A double magnetic catch holds both doors of a cabinet, but the frame rail beside it is too thin to carry it. Design the support that goes behind the rail.

Datum: the middle of the rail's rear face, at its outer edge. The rail is 46 mm high. The catch must sit level with its inner edge, 46 mm up. Its foot is 86 mm long and reaches from 5.2 to 20.2 mm behind the rail, and it can be shifted 2 mm either way to set the doors flush. Two 2.9 x 13 mm screws pass through its 3 mm ears at x = ±35 mm, 12.2 mm behind the rail. Two 6 mm dowels stand 20.5 mm out of the rail at x = ±16 mm, 23 mm up.

Opening both doors pulls the catch forwards with 20 N, many times a day. There are two per cabinet, so 10,000 a year, in dry rooms.

Small screws that are tugged every day need wood that holds them, so this is solid pine rather than MDF. It is a plain sawn block, bored on a jig and painted.

The catch sets the size. A length of 90 mm takes the 86 mm foot. Shifted fully back, the foot reaches 22 mm behind the rail, so a depth of 25 mm still supports all of it. The height of 46 mm brings the catch level with the rail's edge.

The two screw pilots are 2 mm wide and 12 mm deep. Under the 3 mm ears, 10 mm of each screw is in the wood.

The dowel holes go right through. The dowels end 4.5 mm short of the rear face, so they cannot bottom and hold the block off the rail. The 20 N is pulled straight into the rail, against which the block is glued over its whole front face.

CAD program (OpenSCAD, mm):

```openscad
// Catch block.

$fn = 96;

BOARD = 15;
RAIL_H = 46;
DOOR_T = 18;
CATCH_D = 16;
CATCH_HOLES = [-35, 35];
CATCH_BLOCK_L = 90;
CATCH_BLOCK_T = 25;
STRIKE_T = 1.2;
CATCH_Y = DOOR_T + STRIKE_T + CATCH_D / 2;  // behind the front face of the rail, which is BOARD thick
DOWEL_D = 6;
BLOCK_DOWEL_X = [-16, 16];
PILOT = [2, 12];  // diameter, depth

eps = 0.01;

module block() {
    difference() {
        translate([-CATCH_BLOCK_L / 2, 0, 0])
            cube([CATCH_BLOCK_L, CATCH_BLOCK_T, RAIL_H]);

        for (x = BLOCK_DOWEL_X)
            translate([x, -eps, RAIL_H / 2])
                rotate([-90, 0, 0])
                    cylinder(d = DOWEL_D, h = CATCH_BLOCK_T + 2 * eps);

        for (x = CATCH_HOLES)
            translate([x, CATCH_Y - BOARD, RAIL_H - PILOT[1]])
                cylinder(d = PILOT[0], h = PILOT[1] + eps);
    }
}

block();
```
